Between the two cheeks of a robot's turret is a round opening, 104 across, over the first joint. It needs a lid. Origin: on the joint's axis at the turret's top face; x forward and back, y toward the cheeks, mm.

The top face falls 1.1° to front and rear as far as x ±60, then about 20°. It is 8 thick at (±40, ±48), with M4 threads right through. The cheeks' inner faces are at y ±60, slightly wider toward the ends.

A cable bundle, 26 wide, comes up the axis, turns and leaves toward +y in a channel 44 wide. Its highest cable reaches 12.7 above the top face.

The upper arm swings above, and its stops hang down to 34. Chips fall on the lid; nothing else loads it. We build 100 a year and won't pay for a mould.

With no mould to pay for, I print it in PA12 powder and paint it. Printing also allows a curved shell that follows the sloping turret top without machining.

The lid is 118 mm wide, a millimetre clear of each cheek. It arches from front to rear on a 110 mm radius, and is dished by 6 mm between the cheeks. It rises 17 mm in the middle and 23 mm at the sides, well under the stops.

The wall is 3 mm, which leaves 14 mm under the roof on the axis. The highest cable reaches 12.7 mm, so it passes with just over a millimetre to spare. A 44 mm opening in the +y wall continues the turret's channel.

The ends are cut back in an arc, to 56.5 mm from the axis at the middle. That still covers the opening's 52 mm radius and stops the arch before it thins to a feather edge.

Four bosses of 12 mm take M4 screws with sunk heads.

CAD program (build123d, mm):

```python
"""Turret lid. The origin is on the joint's axis, 260 below the turret's top face."""

import math
from collections import namedtuple
from functools import cache
from build123d import *

DRAFT = math.tan(math.radians(1.1))
PITCH = {3: 0.5, 4: 0.7, 5: 0.8, 6: 1.0, 8: 1.25, 10: 1.5, 12: 1.75}
CLEARANCE = {3: 3.4, 4: 4.5, 5: 5.5, 6: 6.6, 8: 9, 10: 11, 12: 13.5}
LEAD_IN = 0.5
SUBTRACT = Mode.SUBTRACT
AXES = {"X": Vector(1, 0, 0), "Y": Vector(0, 1, 0), "Z": Vector(0, 0, 1)}


def grid(us, vs):
    return [(u, v) for u in us for v in vs]


def pair(size, middle=0):
    return (middle - size, middle + size)


def tangents(circles, closed=True):
    """The straights (start, end, heading) between circles (u, v, r); r is positive where the outline turns left."""
    runs = []
    for (u0, v0, r0), (u1, v1, r1) in zip(circles, [*circles[1:], *circles[:closed]]):
        heading = math.atan2(v1 - v0, u1 - u0) - math.asin((r1 - r0) / math.hypot(u1 - u0, v1 - v0))
        right = Vector(math.sin(heading), -math.cos(heading))
        runs.append((Vector(u0, v0) + right * r0, Vector(u1, v1) + right * r1, heading))
    return runs


def chain(circles, inset=0, closed=True):
    """Lines and arcs round the circles, moved to the left by inset."""
    runs, edges = tangents([(u, v, r - inset) for u, v, r in circles], closed), []
    for k, (start, end, heading) in enumerate(runs):
        edges.append(Edge.make_line(start, end))
        onward = runs[(k + 1) % len(runs)][0]
        if (closed or k < len(runs) - 1) and (onward - end).length > 1e-6:
            edges.append(Edge.make_tangent_arc(end, (math.cos(heading), math.sin(heading)), onward))
    return edges


def outline(circles, inset=0):
    return Face(Wire(chain(circles, inset)))


def corners(points, closed=True):
    """The circles that round a polyline's corners (u, v) or (u, v, radius)."""
    circles = []
    for k, (u, v, *radius) in enumerate(points):
        if not any(radius) or not closed and k in (0, len(points) - 1):
            circles.append((u, v, 0))
            continue
        here = Vector(u, v)
        back, on = ((Vector(*points[i % len(points)][:2]) - here).normalized() for i in (k - 1, k + 1))
        middle = here + (back + on).normalized() * (radius[0] / math.sin(math.radians(back.get_angle(on)) / 2))
        circles.append((middle.X, middle.Y, math.copysign(radius[0], on.cross(back).Z)))
    return circles


def polygon(points):
    return outline(corners(points))


def oblong(u0, u1, v0, v1, radius=0):
    return polygon([(u0, v0, radius), (u1, v0, radius), (u1, v1, radius), (u0, v1, radius)])


def discs(points, d):
    return Sketch([Face(Wire.make_circle(d / 2, Plane((u, v, 0)))) for u, v in points])


def slots(ends, d):
    return Sketch([outline([(*a, d / 2), (*b, d / 2)]) for a, b in ends])


def across(axis, level):
    """The sketch plane square to an axis: (y, z) for X, (x, z) for Y, (x, y) for Z."""
    return {"X": Plane.YZ.offset(level), "Y": Plane.XZ.offset(-level), "Z": Plane.XY.offset(level)}[axis]


def prism(sketch, axis, start, end, mode=Mode.ADD):
    extrude(across(axis, min(start, end)) * sketch, abs(end - start), dir=AXES[axis], mode=mode)


def turned(profile, axis="Z", mode=Mode.ADD):
    """A revolve of the points (radius, level)."""
    plane = {"X": Plane(Vector(), (0, 1, 0), (0, 0, -1)), "Y": Plane.XY, "Z": Plane.XZ}[axis]
    revolve(plane * polygon(profile), Axis(Vector(), AXES[axis]), mode=mode)


Cut = namedtuple("Cut", "kind way level points size depth")


def outward(way):
    return AXES[way[1]] * (1 if way[0] == "+" else -1)


def facing(way, level=0, at=(0, 0)):
    """The place on a face that looks that way, with z out of the face."""
    return Plane(across(way[1], level).from_local_coords(at), (0, 1, 0) if way[1] == "X" else (1, 0, 0), outward(way)).location


def seats(feature, lift=0):
    """The places of the screws or pins of a feature, lift above its face."""
    return [facing(feature.way, feature.level, at) * Pos(0, 0, lift) for at in feature.points]


def hole_profile(kind, size, depth):
    r = size / 2
    if kind == "tap":
        core, drilled = r - PITCH[size] / 2, depth + 3 * PITCH[size]
        return [(r, 0), (r, -depth), (core, -depth), (core, -drilled)]
    if kind == "sink":
        head, r = 1.12 * size + 0.1, CLEARANCE[size] / 2
        return [(head, 0), (r, r - head), (r, -depth)]
    if kind == "bore":
        return [(r + LEAD_IN, 0), (r, -LEAD_IN), (r, -depth)]
    return [(r, 0), (r, -depth)]


@cache
def hole_tool(kind, size, depth):
    profile = hole_profile(kind, size, depth)
    with BuildPart() as tool:
        turned([(0, 0), *profile, (0, profile[-1][1])])
    return tool.part


def cut(*features):
    """Takes the machined features out of the piece that is being built."""
    for f in features:
        if f.kind in ("pocket", "step"):
            prism(oblong(*f.size), f.way[1], f.level, f.level - f.depth * sum(outward(f.way)), SUBTRACT)
        elif f.kind == "slot":
            prism(slots([f.points], f.size), f.way[1], f.level, f.level - f.depth * sum(outward(f.way)), SUBTRACT)
        else:
            add([place * hole_tool(f.kind, f.size, f.depth) for place in seats(f)], mode=SUBTRACT)


DRUM_R = 116
TURRET_Z, TURRET_TOP, TURRET_EDGE = 219, 260, 238
TURRET_LID_SCREWS = grid(pair(40), pair(48))


def turret_slope(drop=0):
    """The turret's top seen from the side, lowered by drop: it falls 1.1 degrees as far as 60 to front and rear, then about 20."""
    side = [(DRUM_R + 4, TURRET_Z - 1), (DRUM_R + 4, TURRET_EDGE - 1.5 - drop), (60, TURRET_TOP - 60 * DRAFT - drop)]
    return polygon([*side, (0, TURRET_TOP - drop), *[(-x, z) for x, z in side[::-1]]])


COVER_WALL = 3


def screw_seats(points, way, rim, seat, size, height=25):
    """Counterbored screw holes in a cover whose rim lies at that level."""
    out = sum(outward(way))
    return (Cut("spot", way, rim + out * (seat + height), points, 2 * size + 0.2, height), Cut("drill", way, rim + out * seat, points, CLEARANCE[size], seat))


LID_HALF, LID_TOP, LID_R, LID_DISH, LID_SEAT = 59, 283, 110, 6, 3
LID_ENDS = (56.5, 120)  # half the length in the middle, and the ends' radius: they stop short of a feather edge


def lid_arch(inset):
    """Arched from front to rear, and dished between the cheeks."""
    dish = (LID_HALF ** 2 + LID_DISH ** 2) / (2 * LID_DISH)
    with BuildSketch(Plane.YZ) as section:
        add(oblong(inset - LID_HALF, LID_HALF - inset, LID_TOP - LID_R, LID_TOP + 1))
        add(discs([(0, LID_TOP - LID_DISH + dish)], 2 * (dish + inset)), mode=SUBTRACT)
    revolve(section.sketch.rotate(Axis((0, 0, LID_TOP - LID_R), (0, 1, 0)), -60), Axis((0, 0, LID_TOP - LID_R), (0, 1, 0)), 120)


@cache
def make_turret_lid():
    with BuildPart() as room:
        lid_arch(COVER_WALL)
        prism(oblong(-22, 22, TURRET_TOP - 5, LID_TOP - 8, 3), "Y", 45, LID_HALF)
        prism(discs(TURRET_LID_SCREWS, 12), "Z", TURRET_Z, LID_TOP, SUBTRACT)
    with BuildPart() as lid:
        lid_arch(0)
        prism(turret_slope(-0.03), "Y", -DRUM_R, DRUM_R, SUBTRACT)
        prism(oblong(-DRUM_R, DRUM_R, 0, TURRET_EDGE), "Y", -DRUM_R, DRUM_R, SUBTRACT)
        prism(discs(grid(pair(sum(LID_ENDS)), [0]), 2 * LID_ENDS[1]), "Z", TURRET_Z, LID_TOP, SUBTRACT)
        add(room.part, mode=SUBTRACT)
        cut(*screw_seats(TURRET_LID_SCREWS, "+Z", TURRET_TOP - 2, LID_SEAT + 2, 4))
    return lid.part


result = make_turret_lid()
```
